Beside a vibrating chip feeder, four upright 16 mm rods on a 180 mm square hold a level plate that steadies the feeder's bracket. Taking the middle of the rods as datum, the bracket comes in from −x; its tail covers x −121 to −60 and y −70 to 10. Beside the tail, from y −143 to −70, its body reaches x −111. The bracket is 10 mm thick, but from x −111 on its tail keeps only the upper 5 mm, with countersunk M5 holes at x −100 and −70, y −58, −30 and −2. Both top faces must be level, and the height must be adjustable along the plain rods. At worst the tail brings a moment of 27 N m. One goes into each of 20 machines a year.

Level top faces mean a half-lap: this plate is 10 mm thick and loses its upper 5 mm under the tail, in a pocket with 0.5 mm to spare at its sides and end. Six M5 threads go through the remaining 5 mm, one diameter of engagement, which is a reason for steel.

Across a row of three threads that section is 66 mm wide net. If it took the whole 27 N m, the stress would be 27,000/(66 x 5²/6) = 98 MPa, against a yield of 235.

The outline is a laser-cut 220 mm square with 20 mm corners. The rod holes are 16.25 mm, so the shelf slides to its height. Four M6 set screws, two from each x edge, then press on the rods through 12 mm of plate. The bracket's body stands 1 mm in front of the one at x −110, y −90, and no key gets in there. So the height is found with the bracket in place and the other three are tightened; the bracket then comes off for the fourth, before the feeder stands on it. A later change of height means taking it off again. The pocket is milled after cutting.

The part in build123d (millimetres):

```python
"""Shelf."""

from collections import namedtuple
from build123d import *

ADD, CUT = Mode.ADD, Mode.SUBTRACT
UP = (0, 0, 1)
HANGING = (Align.CENTER, Align.CENTER, Align.MAX)
BOTH = (-1, 1)
HERE = Location()
PITCH = {2: 0.4, 2.5: 0.45, 3: 0.5, 4: 0.7, 5: 0.8, 6: 1, 8: 1.25, 10: 1.5, 16: 2}
TAP_DRILL = {2: 1.6, 2.5: 2.05, 3: 2.5, 4: 3.3, 5: 4.2, 6: 5, 8: 6.8, 10: 8.5, 16: 14}
SUNK = "ISO10642"
GRUB = "ISO4026"
SPARE_PITCHES = 1.5  # thread beyond a screw's tip
PILOT_PITCHES = 1.6  # tap drill beyond the thread


def span(width, middle=0):
    return (middle - width / 2, middle + width / 2)


def size(ends):
    return ends[1] - ends[0]


def seats(out, points):
    """Places whose z points out of the work."""
    return [Location(Plane(point, z_dir=out)) for point in points]


def bore(places, d, depth):
    with Locations(*places):
        Cylinder(d / 2, depth, align=HANGING, mode=CUT)


def tapped(places, d, depth):
    """A blind thread with its tap drill running on below it."""
    bore(places, d, depth)
    bore(places, TAP_DRILL[d], depth + PILOT_PITCHES * PITCH[d])


def outline(corners, radius=0, plane=Plane.XY):
    """A closed sketch; a corner may name its own radius as a third number."""
    with BuildSketch(plane) as sketch:
        Polygon(*[corner[:2] for corner in corners], align=None)
        for corner in corners:
            if r := corner[2] if len(corner) > 2 else radius:
                fillet(sketch.vertices().sort_by_distance(corner[:2])[0], r)
    return sketch.sketch


def rectangle(us, vs, radius=0, plane=Plane.XY):
    return outline([(us[0], vs[0]), (us[1], vs[0]), (us[1], vs[1]), (us[0], vs[1])], radius, plane)


def slab(xs, ys, zs, radius, mode=ADD):
    """A block with rounded upright edges."""
    extrude(rectangle(xs, ys, radius, Plane.XY.offset(zs[0])), amount=size(zs), mode=mode)


Fixing = namedtuple("Fixing", "kind d length grip seats frames", defaults=[(HERE,)])


def tap_for(fix, through=0):
    """Threads of a joint: blind, or through a wall of that thickness."""
    mouths = [seat * Pos(0, 0, -fix.grip) for seat in fix.seats]
    if through:
        bore(mouths, fix.d, through)
    else:
        tapped(mouths, fix.d, fix.length - fix.grip + SPARE_PITCHES * PITCH[fix.d])


SHELF, SHELF_T, SHELF_R = 220, 10, 20
SHELF_AT = Pos(-95, 215, 882)
ROD_HOLE = 16.25
ROD_AT = SHELF / 2 - SHELF_R
SHELF_SCREW = Fixing(GRUB, 6, 12, 0, [seat for i in BOTH for seat in seats((i, 0, 0), [(i * SHELF / 2, j * ROD_AT, SHELF_T / 2) for j in BOTH])], [SHELF_AT])
LAP_X, LAP_Y, LAP_T = (-SHELF / 2, -59.5), (-70.5, 10.5), SHELF_T / 2  # in the shelf's frame
LAP_SCREW = Fixing(SUNK, 5, 10, LAP_T, seats(UP, [(x, y, SHELF_T) for x in (-100, -70) for y in (-58, -30, -2)]), [SHELF_AT])

with BuildPart() as shelf:
    slab(span(SHELF), span(SHELF), (0, SHELF_T), SHELF_R)
    with GridLocations(2 * ROD_AT, 2 * ROD_AT, 2, 2):
        Hole(ROD_HOLE / 2)
    slab((LAP_X[0] - 10, LAP_X[1]), LAP_Y, (LAP_T, SHELF_T), 6, CUT)
    tap_for(LAP_SCREW, through=LAP_T)
    tap_for(SHELF_SCREW, through=SHELF_R)

result = shelf.part
```
